Clean nitrogen at up to 7 bar and 25 standard l/min has to get from an inlet valve on a cabinet's rear panel to the first valve on its gas panel. Taking the gas panel's weld gland as origin (x right, y back, z up), the line leaves it towards +x and meets the other gland at (32, 84.5, 135) mm, heading towards +y; both glands have 6 × 1 mm weld ends. The 3 mm gas panel stands between y = 22.7 and 25.7 and has a slot 14 mm high, level with the origin, from x = 25 out to its right edge; the two panels are separate sheet-metal assemblies, so the line must give with their tolerances, and 40 are needed a year.

Two fixed ends on separate panels call for a tube that seals like a pipe and gives like a spring. It is 6 × 1 mm 316L, the glands' own size, so the 4 mm bore runs on without a step at the orbital welds. Pressure is no burden: 0.7 MPa × 5/(2 × 1) = 1.8 MPa.

- **Route:** 32 mm right, 51.7 back through the panel's slot, 135 up and 32.8 back. In the slot, 4 mm stay free above and below the tube, and since the slot is open at the side, the finished line slides in.
- **Flexibility:** the whole rise is one leg behind the panel. With both its ends held square, each 0.1 mm of offset adds 6 × 193,000 × 3 × 0.1/135² = 19 MPa; a shorter leg would be stressed more.
- **Bends:** three of 90°, all with a 19 mm radius, so one bending die does them.
- **Ends:** 13 mm or more stay straight for the welding head's clamp.

The part in build123d (millimetres):

```python
"""Inlet line."""

from build123d import *

DEPTH = 662
NOSE_Y = -115
BACK_Y = NOSE_Y + DEPTH
SHEET = 1.5
REAR_Y = BACK_Y - SHEET
PANEL_Y = 380
FOOT_TO_AXIS = 12.7
RISER_T = 10
GAS_Y, ROW_ZS = PANEL_Y - RISER_T - FOOT_TO_AXIS, (465, 540, 615)
TUBE_D, TUBE_WALL, TUBE_R, TUBE_END = 6, 1, 19, 13  # metric tube, orbital-welded to glands of the same bore and wall
RESTRICTOR_L = 14
WELD_END_L = 7
GASKET_T = 0.7
GLAND_L = 19
END_L = 22
VALVE_BODY = 28
INLET_Z = 600
INLET_RISE_Y = 409
BULKHEAD_HEX = 6
CUT = Mode.SUBTRACT
RESTRICTOR_Y = REAR_Y - BULKHEAD_HEX - WELD_END_L
INLET_VALVE_Y = RESTRICTOR_Y - RESTRICTOR_L - WELD_END_L - VALVE_BODY / 2
INLET_TIP_Y = INLET_VALVE_Y - VALVE_BODY / 2 - END_L - GASKET_T


def bent_tube(corners):
    with BuildLine() as path:
        FilletPolyline(*corners, radius=TUBE_R)
    with BuildSketch(Plane(corners[0], z_dir=Vector(corners[1]) - Vector(corners[0]))) as section:
        Circle(TUBE_D / 2)
        Circle(TUBE_D / 2 - TUBE_WALL, mode=CUT)
    sweep(section.sketch, path.wire())


TUBE_LEG = TUBE_END + TUBE_R
INLET_LINE = [(0, 0, 0)] + [(TUBE_LEG, y - GAS_Y, z - ROW_ZS[0])
                            for y, z in ((GAS_Y, ROW_ZS[0]), (INLET_RISE_Y, ROW_ZS[0]), (INLET_RISE_Y, INLET_Z), (INLET_TIP_Y - GLAND_L, INLET_Z))]

with BuildPart() as line:
    bent_tube(INLET_LINE)

result = line.part
```
